- Caps the end of a drone arm and hangs the motor beneath it. It is also the motor's rain roof.
- Datum: motor centre in the arm plane, z up, x outward.
- Arm: a 50 mm tube with 1 mm wall arrives from inboard and ends at x = -70. Three leads come out of it to the speed controller on the motor plate: two of 3.4 mm and one of 2 mm.
- Motor plate: 110 mm diameter, hung on four M3 spacers on a 48 mm radius at 30°, 150°, 210° and 330°. Their upper ends lie in a plane 65 mm up an axis that starts at z = -45 and leans 4° inboard.
- Below z = -29 a removable skirt of 125 mm diameter continues the shape. Its 120 mm lip reaches 8 mm up inside, held by three 3 mm clips at z = -25, every 120° from x. In this part's wall their shanks are 3.9 mm thick.
- Load: 63 N up, 2.5 N·m about the motor axis.
- Outdoors, -20 to 40 °C. 360 a year.

With 360 a year of a shape that joins a cup to a tube, a mould pays for itself. Glass-filled PA6 is stiff and holds threaded inserts.

The cup is 125 mm wide with a 2 mm wall and a 21 mm shoulder radius. It stays open at full width below, so it leaves its core and the 110 mm plate passes. Its sides taper 1.2° for release.

A neck reaches inboard to x = -102 and laps the tube by 32 mm. A moulded bore needs draft, which would leave an uneven glue gap, so the seat is cored small and milled parallel to 50.2 mm. Two blind rivets, top and bottom, clock and secure the bond. At the tube's end the neck carries 63 × 0.070 = 4.4 N·m, under 1 MPa.

Four bosses hang from the roof for the inserts. They are drawn straight down. Their end faces follow the 4° lean, and the insert holes are drilled to it afterwards, so the tilt needs no slide. Each is cored, with a rib to the wall that thickens upward from 1.4 to 1.6 mm.

The model, in OpenSCAD:

```openscad
// Pod.

$fn = 96;
eps = 0.01;

MOTOR_R = 800;
CANT = 4;  // each rotor axis leans inward
PLATE = 2;
INSERT_D = 4;
INSERT_LEN = 5;
DRAFT = tan(0.6);
SOCKET_R = 170;
SOCKET_LEN = 126;
NOSE = 56;
THREAD_LEN = 7.5;
COLLAR_SKIRT = 7.5;
JOINT_R = SOCKET_R + SOCKET_LEN;
DRAG_Z = NOSE + THREAD_LEN;
SEAT_Z = DRAG_Z + COLLAR_SKIRT + 2;
ROOT_LEN = 174;
CONE_LEN = 75;
LAP_PLAY = 0.2;
TUBE_D = 50;
TUBE_LEN = 168;
ROOT_R = JOINT_R - NOSE + SEAT_Z;
CONE_R = ROOT_R + ROOT_LEN;
TUBE_R = CONE_R + CONE_LEN;
BLIND_D = 3.3;
POD_D = 125;
POD_SHOULDER = 21;
POD_WALL = 2;
POD_TOP = 32;
POD_SEAM = -29;
POD_BOTTOM = -45;
SKIRT_LIP = 8;
POD_NECK = [56.5, 54.5];
NECK_ROOT = 36;
NECK_FLOOR = MOTOR_R - TUBE_R - TUBE_LEN;
POD_LAP = 32;
POD_RIVET_D = POD_NECK[1] + (POD_NECK[0] - POD_NECK[1]) * POD_LAP / 2 / (NECK_FLOOR + POD_LAP - NECK_ROOT);
NECK_AT = [0, -90, 0];
RIVET_CLEAR = 4;
RIVETS = [0, 120, 240];
MOUNT_Z = 28;
SPACER_LEN = 35;
BOSS_CORE = 3.3;
MOUNT_HOLE_R = 48;
MOUNT_HOLES = [30, 150, 210, 330];

// A body of revolution about Z, from [diameter, z] corners.
module turned(profile) {
    rotate_extrude()
        polygon([for (p = profile) [p[0] / 2, p[1]]]);
}

// Places on a cylinder of diameter d, their Z pointing out of it.
module radial(z, d, angles = [0, 180]) {
    for (a = angles)
        rotate([0, 0, a])
            translate([d / 2, 0, z])
                rotate([0, 90, 0])
                    children();
}

// The top of the spacers, where the bosses are seated.
module mount_seat() {
    translate([0, 0, POD_BOTTOM])
        rotate([0, -CANT, 0])
            translate([0, 0, MOUNT_Z + PLATE + SPACER_LEN])
                children();
}

// drop lengthens the skirt below the seam.
module pod_form(inset, drop = 0) {
    r = POD_D / 2 - inset;
    top = POD_TOP - inset;
    shoulder = POD_SHOULDER - inset;
    lean = atan(2 * DRAFT);
    z = top - shoulder;
    x = r - 2 * DRAFT * (z - POD_SEAM) - shoulder / cos(lean);
    steps = 24;
    rotate_extrude($fn = 192)
        polygon(concat(
            [[0, POD_SEAM - drop], [r + 2 * DRAFT * drop, POD_SEAM - drop]],
            [for (i = [0:steps])
                let (a = lean + (90 - lean) * i / steps)
                [x + shoulder * cos(a), z + shoulder * sin(a)]],
            [[0, top]]
        ));
}

module pod_outside() {
    pod_form(0);
    rotate(NECK_AT)
        turned([[0, NECK_ROOT], [POD_NECK[0], NECK_ROOT],
                [POD_NECK[1], NECK_FLOOR + POD_LAP], [0, NECK_FLOOR + POD_LAP]]);
}

// The tube's seat is cored small and milled parallel.
module pod_bore() {
    seat_d = TUBE_D + LAP_PLAY;
    mouth = NECK_FLOOR + POD_LAP + eps;
    rotate(NECK_AT)
        turned([[0, NECK_ROOT], [TUBE_D - 3, NECK_ROOT], [TUBE_D - 2, NECK_FLOOR],
                [seat_d, NECK_FLOOR], [seat_d, mouth], [0, mouth]]);
}

module boss(high) {
    taper = DRAFT * high;
    difference() {
        union() {
            linear_extrude(high, scale = [1, (1.3 + 2 * taper) / 1.3])
                translate([0, -1.3 / 2])
                    square([20, 1.3]);
            cylinder(r1 = INSERT_D, r2 = INSERT_D + taper, h = high);
        }
        translate([0, 0, -eps])
            cylinder(r1 = BOSS_CORE / 2 + DRAFT * eps,
                     r2 = BOSS_CORE / 2 - taper - DRAFT * eps,
                     h = high + 2 * eps);
    }
}

module bosses() {
    high = 20;
    middle = MOUNT_Z + PLATE + SPACER_LEN + INSERT_LEN / 2;
    intersection() {
        for (a = MOUNT_HOLES)
            translate([MOUNT_HOLE_R * cos(a) * cos(CANT) - middle * sin(CANT),
                       MOUNT_HOLE_R * sin(a),
                       POD_TOP - high])
                rotate([0, 0, a])
                    boss(high);
        mount_seat()
            translate([-75, -75, 0])
                cube([150, 150, 40]);
    }
}

// The inside of the pod, round the four cored and ribbed bosses that carry the motor plate at the cant.
module pod_room() {
    difference() {
        pod_form(POD_WALL, drop = eps);
        bosses();
    }
}

difference() {
    pod_outside();
    pod_room();
    difference() {
        pod_bore();
        pod_form(POD_WALL + 1);
    }
    mount_seat()
        for (a = MOUNT_HOLES)
            rotate([0, 0, a])
                translate([MOUNT_HOLE_R, 0, 0])
                    turned([[0, -eps], [INSERT_D, -eps],
                            [INSERT_D, INSERT_LEN + 0.3], [0, INSERT_LEN + 1.5]]);
    radial(POD_SEAM + SKIRT_LIP / 2, POD_D, RIVETS)
        cylinder(d = RIVET_CLEAR, h = 10, center = true);
    rotate(NECK_AT)
        radial(NECK_FLOOR + POD_LAP / 2, POD_RIVET_D)
            cylinder(d = BLIND_D, h = 10, center = true);
}
```
